A depth camera sits behind the black front of a floor-cleaning robot and looks out through an opening 96 wide and 32 high, with corners of 6. Close that opening against splashes and fingers, and hide the camera as far as its view allows.

Take the opening's centre as datum. It lies in the flat floor of an oval hollow; the flat part is an ellipse 136 × 56 on the same centre, and beyond it the walls rise at about 35° to the floor. The hollow is 11 deep. The pane goes in from the front. The camera uses visible and near-infrared light. The only load is a cleaning cloth pressed by hand, say 30 N. Yearly need: 200.

A flat pane is enough, laser cut from 2 mm dark acrylic. The laser leaves a clean edge and needs no tool. The tint hides the camera; the grade must pass near-infrared and enough visible light, which has to be tested with the camera itself. A black grade that passes infrared alone won't do.

The pane is 112 × 42, so it laps the opening by 8 mm at the ends and 5 mm above and below. That is the glue land, and a cloth presses the pane on to it.

The corners have a radius of 17. With the opening's own radius of 6 they would reach outside the 136 × 56 ellipse and ride up on the hollow's wall. At 17 the whole pane lies on the flat. Being 2 thick in a hollow 11 deep, it stays well below the surface, away from scratches.

CAD program (build123d, mm):

```python
"""Brow window."""

from build123d import *

EZ = Vector(0, 0, 1)
BROW_WINDOW = (112, 42, 17)
WINDOW_T = 2


def slab(width, depth, low, high, radius=0, at=(0, 0), mode=Mode.ADD):
    """A block between two heights, with its upright edges rounded."""
    with BuildSketch(Plane.XY.offset(low), mode=Mode.PRIVATE) as plan:
        with Locations(at):
            RectangleRounded(width, depth, radius) if radius else Rectangle(width, depth)
    extrude(plan.sketch, amount=high - low, dir=EZ, mode=mode)


def window(width, height, radius):
    with BuildPart() as pane:
        slab(width, height, 0, WINDOW_T, radius)
    return pane.part


result = window(*BROW_WINDOW)
```
